- Roof of a pumping chamber in a bench diaphragm vacuum pump; it carries both flap valves. Dry air, no grease.
- Datum: casing's top face (z = 0), chamber axis.
- Casing: recess 108 mm across, 5.3 mm deep; M6 threads at (±44, ±44).
- Diaphragm: 1.9 mm rim on the recess floor; edge bead 3.8 mm high, 103 to 107 mm across.
- Plate at top of stroke: 66 mm across, top at z = 4.25, rim at 3.15; the rim rocks 0.3 mm higher. Dead space about 4 cm³.
- Valves: 10 mm reeds under 7 mm wide stops, together 2.9 mm high; M3 screws 16 mm from the ports.
- Cover: 88 × 46 mm, M4 screws at (0, ±16.5), (±38, ±16.5); inlet with foam filter at −X, exhaust at +X.
- Balance nipple: 3.025 mm shank at (0, 35).
- Outside air presses with 0.09 MPa.
- 3,000 yearly, plus 3,000 with the nipple at (0, −35).

Dead space decides how deep the pump pulls, so the roof copies the plate: 0.4 mm above its flat top and 0.6 mm above its rim, which rocks 0.3 mm higher.

The head is die-cast in A380, with seats and seal faces machined. Both nipple positions have a cast pad and only one is drilled, so one die serves both versions.

- **Rim seal:** a land 102.5 mm across reaches down to z = −3.7. That leaves 1.6 mm for the 1.9 mm rim, a 16% squeeze set by metal. The bead hooks behind the land.
- **Inlet valve:** it hangs in a pocket 3 mm deep, so its 2.9 mm stack stays above the roof line.
- **Exhaust valve:** it sits on top. Its 7 mm port is 7.85 mm long and adds only 0.3 cm³.
- **Valve slots:** at 7.2 mm wide, they keep reeds and stops from turning. The M3 holes are blind, so no air passes along a thread.

Air loads the roof with 0.09 × π/4 × 96² = 650 N. Ribs stay between the pockets cored from above.

The part in CadQuery (millimetres):

```python
"""Front head."""

import math

import cadquery as cq

DRAFT = 1.5
CORE_DRAFT = 3
STOCK = 0.4
TAP_DRILL = {3: 2.5, 4: 3.3}


def four(x, y):
    return [(x, y), (-x, y), (-x, -y), (x, -y)]


LENGTH = 288
HEAD_W = 116
HEAD_CORNER = 16
HEAD_SCREWS = four(44, 44)
THROW = 3.75
MIDDLE_T = 3
CHAMBER_D = 96
ROOT_R = 4
SPIGOT_D = 107.8
PILOT_H = 2.2
LAND_D = 102.5
SPIGOT_H = 3.7
RIM_GAP = 1.6
PLATE_D = 66
PLATE_FLAT = 44
PLATE_T = 3.5
PLATE_EDGE = 2.4
TOP_GAP, EDGE_GAP = 0.4, 0.55  # the plate's edge rises 0.3 further as the rod rocks
PLY_Z = -SPIGOT_H - RIM_GAP / 2
PLATE_Z = PLY_Z + THROW + MIDDLE_T / 2  # the plate's underside at the top of the stroke
ROOF_Z = PLATE_Z + PLATE_T + TOP_GAP
HEAD_H, PAD_H = 14, 14.5
RIB = 7.5
POCKET = [(RIB / 2, 25), (48.5, 25), (48.5, 36.5), (40.5, 36.5), (36.5, 40.5), (36.5, 52), (RIB / 2, 52)]
METAL_SAVERS = [*four(52, 38), *four(38.5, 52.5)]
LUGS, LUG_D, LUG_H = four(56.5, 32), 12.5, 19.5
SINK_D, SINK_Z = 11, 7
BALANCE_Y, BALANCE_D = 35, 3
VALVE_X, VALVE_Y, VALVE_PORT, VALVE_SLOT, VALVE_RELIEF = 14, 8, 7, 7.2, 14  # the slot keeps reed and stop from turning
INLET_SEAT, EXHAUST_SEAT, WELL_Z = ROOF_Z + 3, 12.5, 12
VALVE_BOSS, VALVE_TAPPED, VALVE_DRILLED = 7, 5.1, 5.9  # blind, so that no thread passes a valve by
REED_W = 10
STOP_W = 7
VALVE_TAIL = VALVE_Y + STOP_W / 2
WELL = [(2, 10.6), (5.7, 14.3), (5.7, 18.3), (32.3, 18.3), (32.3, 14), (35.5, 10.8), (39, 10.8)]
COVER_L = 88
COVER_W = 46
COVER_SCREWS, COVER_TAPPED = [*four(38, 16.5), (0, 16.5), (0, -16.5)], 7


def cast(outline, height, edge=0.0, draft=DRAFT):
    """Extrudes the pending outline with draft and rounds its far edge."""
    solid = outline.extrude(height, taper=draft)
    if edge:
        solid = solid.faces(">Z" if height > 0 else "<Z").edges().fillet(edge)
    return solid


def bosses(z, points, d, height, edge=0.0, draft=DRAFT):
    """Round bosses with draft and a rounded top edge."""
    top = d / 2 - height * math.tan(math.radians(draft))
    boss = cq.Workplane(obj=cq.Solid.makeCone(d / 2, top, height, cq.Vector(0, 0, z)))
    if edge:
        boss = boss.faces(">Z").edges().fillet(edge)
    return cq.Workplane("XY").pushPoints(points).eachpoint(lambda loc: boss.val().moved(loc), True)


def holes(z, points, d, depth):
    """Drills that go down from z; a negative depth goes up."""
    return level(z).pushPoints(points).circle(d / 2).extrude(-depth)


def tapped(z, points, d, depth, drilled):
    return holes(z, points, d, depth).union(holes(z, points, TAP_DRILL[d], drilled))


def level(z, x=0, y=0):
    return cq.Workplane("XY", origin=(x, y, z))


def turned(*points):
    """Revolves a section of (radius, z) points about Z; a third number rounds that corner."""
    section = cq.Sketch().polygon([point[:2] for point in (*points, points[0])])
    for r, z, radius in (point for point in points if len(point) == 3):
        corner = cq.selectors.NearestToPointSelector((r, z, 0))
        section = section.reset().vertices(corner).fillet(radius)
    return cq.Workplane("XZ").placeSketch(section.reset()).revolve(360, (0, 0, 0), (0, 1, 0))


def rounded(points, radius):
    return cq.Sketch().polygon([*points, points[0]]).vertices().fillet(radius).reset()


def rounded_rect(length, width, radius):
    return cq.Sketch().rect(length, width).vertices().fillet(radius).reset()


def octagon():
    outline = cq.Sketch().rect(HEAD_W, HEAD_W).vertices().chamfer(HEAD_CORNER)
    return outline.reset().vertices().fillet(4).reset()


VALVE_PORTS = [(-VALVE_X, VALVE_Y), (VALVE_X, VALVE_Y)]
VALVE_SCREWS = [(-VALVE_X, -VALVE_Y), (VALVE_X, -VALVE_Y)]


def cored(z, points, d, depth):
    """Tapered pins that reach down from z; a negative depth reaches up."""
    length = abs(depth)
    pin = cq.Solid.makeCone(d / 2, d / 2 - length / 50, length, cq.Vector(0, 0, z), cq.Vector(0, 0, -depth))
    return cq.Workplane("XY").pushPoints(points).eachpoint(lambda loc: pin.moved(loc), True)


def window(half=WELL):
    """The outline of a valve room on the +X side; it passes round the cover's screws."""
    return rounded([*[(x, -y) for x, y in half], *half[::-1]], 1.6)


def valve_slot(x, z, width):
    return level(z, x, (VALVE_Y - VALVE_TAIL) / 2).slot2D(VALVE_Y + VALVE_TAIL + width, width, 90)


def head_casting():
    pocket = cast(level(HEAD_H).placeSketch(rounded(POCKET, 2.5)), -HEAD_H, 0, CORE_DRAFT)
    pocket = pocket.cut(cq.Workplane(obj=cq.Solid.makeCone(68, 0, HEAD_H)))  # the floors follow the chamber's roof
    pocket = pocket.faces("<Z").edges().fillet(1.2)
    side = cast(level(HEAD_H, 49.9).placeSketch(rounded_rect(8.2, 45.6, 2.5)), -11.5, 1.2, CORE_DRAFT)
    pockets = pocket.mirror("XZ", union=True).union(side).mirror("YZ", union=True)

    body = cast(level(-STOCK).placeSketch(octagon()), HEAD_H + STOCK, 1.5).cut(pockets)
    rims = [edge for wire in body.faces(">Z").val().innerWires() for edge in wire.Edges()]
    body = body.newObject(rims).fillet(0.9)
    body = body.union(bosses(-STOCK, LUGS, LUG_D, LUG_H + STOCK, 0.8))

    pad = level(HEAD_H).placeSketch(rounded_rect(COVER_L + 1.5, COVER_W + 1.5, 3.5))
    pad_h = PAD_H + STOCK - HEAD_H
    body = body.union(cast(pad, pad_h, 0, 10))
    body = body.union(bosses(HEAD_H, [(0, -BALANCE_Y), (0, BALANCE_Y)], 5.4, pad_h, 0, 10))

    # valve wells, deeper where the roof falls
    well = cast(level(PAD_H + STOCK).placeSketch(window()), -7.3, 0.8, CORE_DRAFT)
    body = body.cut(well.mirror("YZ", union=True))
    body = body.union(turned((0, ROOF_Z), (25.5, ROOF_Z), (24.5, WELL_Z), (0, WELL_Z)))

    # exhaust seat, and the boss of the inlet reed's screw
    seat_h = PAD_H + STOCK - WELL_Z
    body = body.union(cast(valve_slot(VALVE_X, WELL_Z, REED_W + 1.2), seat_h, 0, 5))
    body = body.union(bosses(WELL_Z, VALVE_SCREWS[:1], VALVE_BOSS, seat_h, 0, 5))
    body = body.cut(cast(valve_slot(VALVE_X, PAD_H + STOCK, VALVE_SLOT - 2 * STOCK), EXHAUST_SEAT - PAD_H, 0, 5))

    # a trough gathers the air under the filter
    trough = level(WELL_Z, -VALVE_X - 5, VALVE_Y).slot2D(10 + 15, 15)
    body = body.cut(cast(trough, -2.5, 0.8, 5))

    low, r = -SPIGOT_H - STOCK, PLATE_D / 2
    body = body.union(
        turned((0, 0), (0, low), (LAND_D / 2 + STOCK, low), (SPIGOT_D / 2 + STOCK, -PILOT_H - STOCK), (SPIGOT_D / 2 + 1, 0))
    )
    # the roof follows plate and fold at the top of the stroke, and rounds into the land
    body = body.cut(
        turned(
            (0, ROOF_Z),
            (PLATE_FLAT / 2 + 0.3, ROOF_Z),
            (r + 0.5, PLATE_Z + PLATE_EDGE + EDGE_GAP),
            (r + 1, PLATE_Z + 0.5, 1),
            (r + 6.8, PLATE_Z, 20),
            (CHAMBER_D / 2 + 0.3, -SPIGOT_H, ROOT_R),
            (CHAMBER_D / 2 + 1.4, -SPIGOT_H),
            (CHAMBER_D / 2 + 2, low),
            (0, low),
        )
    )
    return (
        body.cut(cored(-STOCK, METAL_SAVERS, 4, -8))
        .cut(cored(LUG_H, LUGS, 4.2, 13.5))
        .cut(cored(HEAD_H, HEAD_SCREWS, SINK_D - STOCK, HEAD_H - SINK_Z - STOCK))
        .cut(cored(HEAD_H, HEAD_SCREWS, 6.4, HEAD_H + STOCK))
        .cut(cored(HEAD_H, [(0, -50), (0, 50)], 3, 9))
        .cut(cored(PAD_H + STOCK, COVER_SCREWS[:4], 3.1, 11))
        .cut(cored(PAD_H + STOCK, COVER_SCREWS[4:], 3.1, 6))
    )


def valve_pocket(x, z, height):
    # the relief lets the air out all round the reed's head
    relief = level(z, x, VALVE_Y).circle(VALVE_RELIEF / 2).extrude(height)
    return valve_slot(x, z, VALVE_SLOT).extrude(height).union(relief)


inward = 1

machined = (
    cq.Workplane("XY")
    .box(LENGTH, LENGTH, LUG_H, centered=(True, True, False))
    .union(level(0).circle(SPIGOT_D / 2).extrude(-PILOT_H))
    .union(level(0).circle(LAND_D / 2).extrude(-SPIGOT_H))
)

head = (
    head_casting()
    .intersect(machined)
    .cut(level(PAD_H).box(COVER_L + 4, COVER_L, STOCK, centered=(True, True, False)))
    .cut(holes(HEAD_H, HEAD_SCREWS, 6.6, HEAD_H))
    .cut(holes(HEAD_H, HEAD_SCREWS, SINK_D, HEAD_H - SINK_Z))
    .cut(tapped(PAD_H, COVER_SCREWS[:4], 4, COVER_TAPPED, COVER_TAPPED + 3))
    .cut(tapped(PAD_H, COVER_SCREWS[4:], 4, COVER_TAPPED, COVER_TAPPED + 1.1))
    .cut(valve_pocket(-VALVE_X, INLET_SEAT, -4))
    .cut(valve_pocket(VALVE_X, EXHAUST_SEAT, 4))
    .cut(holes(PAD_H, VALVE_PORTS, VALVE_PORT, PAD_H))
    .cut(tapped(INLET_SEAT, VALVE_SCREWS[:1], 3, -VALVE_TAPPED, -VALVE_DRILLED))
    .cut(tapped(EXHAUST_SEAT, VALVE_SCREWS[1:], 3, VALVE_TAPPED, VALVE_DRILLED))
    .cut(holes(PAD_H, [(0, inward * BALANCE_Y)], BALANCE_D, PAD_H))
)

result = head
```
